A fogging robot needs a container for at least 8 litres of disinfectant, kept at 0.2 bar while it works. It stands in a steel tray with an inside of 305 × 147 mm and walls about 42 mm high. A foam pad, 60 mm square, presses on the middle of its top and accepts heights from 311 to 317 mm. From the middle of the top, with y forward, two filler necks with 43.8 mm spigots are welded in at (±83, 0), and two hose ports with 19.8 mm spigots at (±48, 38). The faces may not bulge more than 2 mm, or the tray grips them. Sun, chlorine and rough refilling are normal, and 100 tanks are wanted a year.

Pressure, not the liquid's weight, shapes this tank. A flat face 300 mm wide with a 6 mm wall would see about 0.3 × 0.02 × (300 / 6)² = 15 MPa and bulge some 11 mm. I therefore pinch the body in the middle to a waist 44 mm thick. Its flanks, 49 mm deep, hold the faces like ribs. Each lobe is then about 140 mm wide, with roughly 5 MPa and 1 to 1.5 mm of bulge; creep under lasting pressure is to be tested.

HDPE resists the disinfectant and can be welded. It must be a UV-stabilised grade, since sun makes plain HDPE brittle. Rotomoulding makes the hollow body in one closed piece from a cheap mould, which fits 100 a year. The waist's flanks have 3 degrees of draft for release.

The outside is 300 × 142 × 314 mm and holds about 10 litres. The lobes' upright edges have a 36 mm radius, the top edge 18 mm and the foot 10 mm, since sharp edges concentrate stress. The 44 and 20 mm holes are cut afterwards.

The model, in build123d:

```python
"""Tank. The origin is the middle of its foot, with z up; the brief's datum, the middle of the top, lies TANK_H above it."""

import math
from build123d import *

WASHER_M6 = (6.4, 12, 1.6)
HULL_TOP = 398
DECK_T = 2
DECK_UNDER = HULL_TOP + WASHER_M6[2]
DECK_Z = DECK_UNDER + DECK_T
TANK = (300, 142)
TANK_WALL = 6
TANK_TOP = 720
LOBE_R = 36
TANK_EDGE_R = 18
TANK_FOOT_R = 10
WAIST, WAIST_R, WAIST_DRAFT = (14, 44), 6, 3  # width and thickness of what joins the lobes
NECKS = [(-83, 0), (83, 0)]
NECK_HOLE = 44
PORTS = [(-48, 38), (48, 38)]
PORT_HOLE = 20
BASKET_T = 1.5
BASE_T = 3
BASKET_Z = DECK_Z + BASE_T
TANK_H = TANK_TOP - BASKET_Z - BASKET_T


def outline(plane, points):
    """A polygon; a third number rounds that corner."""
    with BuildSketch(plane) as shape:
        Polygon(*[p[:2] for p in points], align=None)
        for x, y, r in (p for p in points if len(p) > 2):
            fillet(shape.vertices().sort_by_distance((x, y, 0))[0], r)
    return shape.sketch


def discs(plane, d, places):
    with BuildSketch(plane) as shape:
        with Locations(*places):
            Circle(d / 2)
    return shape.sketch


def tank_body(wall=0):
    """Two lobes on a deep waist, whose flanks stiffen the faces against the pressure; with a wall, the room inside."""
    (x, y), (root, deep) = (size / 2 for size in TANK), (size / 2 for size in WAIST)
    quarter = [(x, y, LOBE_R), (root + (y - deep) * math.tan(math.radians(WAIST_DRAFT)), y, LOBE_R), (root, deep, WAIST_R)]
    half = quarter + [(-u, v, r) for u, v, r in quarter[::-1]]
    with BuildPart() as body:
        with BuildSketch(Plane.XY.offset(wall)):
            add(outline(Plane.XY, half + [(-u, -v, r) for u, v, r in half]))
            offset(amount=-wall)
        extrude(amount=TANK_H - 2 * wall)
        fillet(body.edges().group_by(Axis.Z)[-1], TANK_EDGE_R - wall)
        fillet(body.edges().group_by(Axis.Z)[0], TANK_FOOT_R - wall)
    return body.part


top = Plane.XY.offset(TANK_H)
with BuildPart() as tank:
    add(tank_body())
    add(tank_body(TANK_WALL), mode=Mode.SUBTRACT)
    extrude(discs(top, NECK_HOLE, NECKS), -2 * TANK_WALL, mode=Mode.SUBTRACT)
    extrude(discs(top, PORT_HOLE, PORTS), -2 * TANK_WALL, mode=Mode.SUBTRACT)

result = tank.part
```
